Design the front fairing of a flooded electric boat thruster, 50 a year. It sits on a fixed hub, 70 mm across, and must also hold the outer ring of a 22 mm ball bearing that lies flush in the hub's face; only the ring between 19 and 22 mm diameter may be touched. Forward thrust pushes that ring against the fairing with 200 N, at peaks 400 N. A shaft end and its 16 mm collar turn inside, standing 10 mm out of the face. M4 threads are in the face 26 mm either side of the axis. At right angles to them an 11 mm motor lead rises 19.5 mm off the axis and turns outward, 15 mm above the face. An inlet grille with a 72 mm opening must pass over the fairing. Sea water.

The shape is a streamlined dome with a hollow, a slot and deep screw holes. Printing it in PA12 powder gives all of these without a tool, and the nylon stands sea water.

The base is 70 mm across, flush with the hub and 1 mm clear of the grille all round. Its hollow starts at 19 mm diameter. That covers just the bearing's outer ring, while the collar turns freely inside. The contact area is 97 mm², so 400 N presses with about 4 MPa.

Two M4 screws carry the thrust, 200 N each at the peak. Their heads sit 8 mm above the base at the bottom of 9 mm holes, out of the flow, and a driver reaches them from the front. A 12 mm slot, 21 mm high, lets the lead out sideways, so the fairing can be lifted off without disconnecting the motor. The dome is 52 mm long.

The part in CadQuery (millimetres):

```python
"""Nose cone. Covers the collar, and holds the ball bearing's outer ring against the thrust."""

import cadquery as cq

HUB_R = 35
INLET_Z = 50
CONE_PITCH = 52
LEAD_Z = 65
CLEAR = {3: 3.4, 4: 4.5, 5: 5.5, 6: 6.6, 8: 9, 10: 11, 12: 12.5}
SIDES = (-1, 1)  # either side of the axis


def pair(pitch):
    return [(0, s * pitch / 2) for s in SIDES]


def holes(places, d, z, depth):
    return cq.Workplane("XY", origin=(0, 0, z)).pushPoints(places).circle(d / 2).extrude(-depth)


part = (
    cq.Workplane("XZ")
    .polyline([(0, 52), (0, 42), (17, 24), (17, 14), (9.5, 6), (9.5, 0), (HUB_R, 0), (HUB_R, 8)])
    .spline([(24, 37), (0, 52)], tangents=[(0, 1), (-1, 0)], includeCurrent=True)
    .close()
    .revolve(360, (0, 0, 0), (0, 1, 0))
)
part = part.cut(holes(pair(CONE_PITCH), CLEAR[4], 60, 60))
part = part.cut(holes(pair(CONE_PITCH), 9, 60, 52))
part = part.cut(
    cq.Workplane("XY").center(26, 0).box(26, 12, LEAD_Z - INLET_Z + 6, centered=(True, True, False))
)

result = part
```
